The part holds a roller that lifts a telescope's table. It hangs under the table's top plate, and the roller turns in a window of that plate. Positions along the axle are from the roller's middle.

- Plate: the window spans 5 mm to either side. Two M4 threads, 8 mm deep, lie at 12.5 and 22.5 mm on one side.
- Roller axis: 1.5 mm below the plate's underside.
- Roller bearing: 8 mm bore, 7 mm wide, inner ring 12.5 mm across. It must be removable, and held both ways along the axle.
- Load: up to 700 N, pushing the roller up towards the plate. The roller runs on a 15° ramp, which also pushes it sideways, across the axle, with up to 700 × tan 15° = 188 N.
- A moving lever leaves a space 20 mm wide and 11.5 mm deep under the plate, for axle and screw heads.
- Dew drips through the window. Fifty are made a year.

The 700 N always push upward, so the plate itself can carry them if the axle rests on both sides of the window. The screws then only hold the axle in place against the sideways push, by friction. The nearer one has the most to hold: 188 × 22.5 / 10 = 423 N. An M4 screw of class 8.8, tightened to 3 N·m, clamps with about 3,700 N, which at a friction of 0.15 holds 555 N.

It is turned from stainless 303, and flats and holes are milled afterwards. An 11 mm body, 24 mm long, ends in a 7.99 mm nose for the bearing. The nose runs 2.5 mm past the window's far edge. Flats 1.5 mm above the axis, on nose and body, lie against the plate and set the roller's height.

Supported 10 mm apart, the nose sees 700 × 10 / 4 = 1,750 N·mm, or 35 MPa.

The body's shoulder holds the bearing on one side, and an E-clip in a 6 mm groove on the other. A lower flat, 4 mm from the axis, seats the M4 heads. They end 9.5 mm below the plate, inside the 11.5 mm allowed.

The model, in CadQuery:

```python
"""Roller axle. z = 0 is the bearing's shoulder; the flats on -y lie against the top plate."""

import cadquery as cq

CLEARANCE = {3: 3.4, 4: 4.5, 5: 5.5, 6: 6.6}
FIT = 0.02
LEAD_IN = 0.4
ROLLER_DROP = 1.5
ROLLER_BEARING_W = 7
AXLE_D, AXLE_NOSE_L, AXLE_BODY_D, AXLE_BODY_L, AXLE_BACK = 8, 11, 11, 24, 4
AXLE_HOLES = (9, 19)
AXLE_FLATS = (-8.2, 1, 4.5)
CLIP_GROOVE_D = 6
CLIP_GROOVE_W = 0.75


def turned(profile):
    """A solid of revolution about z through (diameter, z) points."""
    return (
        cq.Workplane("XZ")
        .polyline([(d / 2, z) for d, z in profile])
        .close()
        .revolve(360, (0, 0), (0, 1))
    )


c, d, nose, groove = LEAD_IN, AXLE_D - FIT / 2, -AXLE_NOSE_L, -ROLLER_BEARING_W
nose_flat, body_flat, head_flat = AXLE_FLATS

part = turned([
    (0, nose),
    (d - 2 * c, nose),
    (d, nose + c),
    (d, groove - CLIP_GROOVE_W),
    (CLIP_GROOVE_D, groove - CLIP_GROOVE_W),
    (CLIP_GROOVE_D, groove),
    (d, groove),
    (d, 0),
    (AXLE_BODY_D, 0),
    (AXLE_BODY_D, AXLE_BODY_L),
    (0, AXLE_BODY_L),
])

for y, z in (
    (-ROLLER_DROP - AXLE_BODY_D, nose_flat - AXLE_BODY_L),
    (-ROLLER_DROP - AXLE_BODY_D, body_flat),
    (AXLE_BACK, head_flat),
):
    part = part.cut(
        cq.Workplane("XY", origin=(0, y, z))
        .box(2 * AXLE_BODY_D, AXLE_BODY_D, AXLE_BODY_L, centered=(True, False, False))
    )

result = part.cut(
    cq.Workplane("XZ", origin=(0, AXLE_BACK, 0))
    .pushPoints([(0, z) for z in AXLE_HOLES])
    .circle(CLEARANCE[4] / 2)
    .extrude(AXLE_BODY_D)
)
```
